The far end of an engraver's 8 mm table screw needs a steady, 3,000 a year, that holds a ball bearing of 8 x 16 x 5 mm. It mounts on a 20 mm square slotted rail lying across the screw: from the screw's axis, the rail's top is 20 mm down, the slot in its front face 30 mm down, and the desk 40 mm down. The screw ends 5 mm beyond that front face. Thrust is taken at the motor, so only part of the screw's own 96 g and small alignment forces arrive here; the table passes 22 mm above the axis, and rod supports stand 39 mm to either side.

With so little load, one M5 screw in the rail's slot and an ABS moulding are enough. A 4 mm flange lies on the rail's front face and ends 0.5 mm above the rail's underside, because the desk leaves no room for a hook below.

The body is 16 mm thick and reaches back over the rail, with 0.5 mm of air above it. The air is there so that the support can sink to the height of the drive screw before its fixing is tightened, and the fixing's hole allows nearly 0.3 mm up or down. The flange ends 39.5 mm from the screw's axis for the same reason: at 40 mm it would stand on the desk, and the support could only rise.

The bearing goes in from the inner face. Its seat is bored to 15.9 mm, since a drafted one would not grip evenly, and the wall round it is 4 mm, or 3.3 mm beside the window. A 0.6 mm chamfer is moulded round the seat's mouth, and boring leaves 0.45 mm of it. The mouth is thus 16.8 mm wide and leads the bearing in; a square one would be 0.1 mm smaller than the bearing, which would have only its own rounded corners, of about 0.2 mm, to start it. Six small ribs form the shoulder and touch only the outer ring. A window between bearing and rail avoids a solid lump. Everything opens along the screw's axis, so the mould needs no slides.

The part in CadQuery (millimetres):

```python
"""Bed screw support."""

import cadquery as cq

PROFILE = 20
HALF = PROFILE / 2
M5_CLEAR = 5.5
FLANGE = 4
EDGE_R = 0.8
BORE_STOCK = 0.2
PRESS = 0.1
LEAD_IN = 0.6
DRAFT = 1
DEEP_DRAFT = 0.6
SUPPORT_AXIS = 20
SETTLE = 0.5  # air over the rail and the desk, to sink to the screw's height
SCREW = 8
AXIS_TO_SLOT = SUPPORT_AXIS + HALF
END_R = 12
END_THICK = 16
END_WINDOW = 14.5
END_WINDOW_WIDTH = 19
BEARING = (SCREW, 16, 5)
BEARING_SEAT = BEARING[2] + LEAD_IN


def level(z):
    return cq.Workplane("XY", origin=(0, 0, z))


def outline(back):
    """A round end about the screw with a straight back, drawn on z = FLANGE."""
    return (
        level(FLANGE)
        .moveTo(0, END_R)
        .lineTo(-back, END_R)
        .lineTo(-back, -END_R)
        .lineTo(0, -END_R)
        .threePointArc((END_R, 0), (0, END_R))
        .close()
    )


def end_moulding():
    """The screw runs along z; the rail lies on z = FLANGE, on the -x side."""
    depth = END_THICK - FLANGE

    window = (
        cq.Sketch()
        .push([(-END_WINDOW / 2, 0)])
        .rect(END_WINDOW, END_WINDOW_WIDTH)
        .reset()
        .circle(END_R - 0.8, mode="s")
        .reset()
        .vertices()
        .fillet(0.6)
        .reset()
    )
    seat_rim = cq.selectors.BoxSelector(  # finds the circle by its centre
        (-1, -1, END_THICK - 0.1),
        (1, 1, END_THICK + 0.1),
    )
    seat = (
        level(END_THICK)
        .circle(BEARING[1] / 2 - BORE_STOCK)
        .extrude(-depth, taper=DEEP_DRAFT)
    )
    ribs = (  # the bearing's shoulder
        level(FLANGE)
        .polarArray(BEARING[1] / 2, 0, 360, 6)
        .rect(2.8, 1.8)
        .extrude(depth - BEARING_SEAT, taper=DRAFT)
    )
    screw_hole = level(0).circle(SCREW / 2 + 0.6).extrude(FLANGE, taper=DRAFT)
    rail_hole = (
        level(0)
        .center(-AXIS_TO_SLOT, 0)
        .circle(M5_CLEAR / 2 + 0.1)
        .extrude(FLANGE, taper=DRAFT)
    )

    flange = outline(AXIS_TO_SLOT + HALF - SETTLE).extrude(-FLANGE, taper=DRAFT)
    boss = outline(SUPPORT_AXIS - SETTLE).extrude(depth, taper=DRAFT)

    return (
        flange.union(boss)
        .faces("<Z or >Z")
        .edges()
        .fillet(EDGE_R)
        .cut(level(END_THICK).placeSketch(window).extrude(-depth, taper=DEEP_DRAFT))
        .cut(seat)
        .cut(level(FLANGE).placeSketch(window).extrude(-FLANGE, taper=-DRAFT))
        .cut(screw_hole)
        .cut(rail_hole)
        .edges(seat_rim)
        .chamfer(LEAD_IN)
        .union(ribs)
    )


support = end_moulding().cut(
    level(END_THICK).circle((BEARING[1] - PRESS) / 2).extrude(-BEARING_SEAT)
)

result = support
```
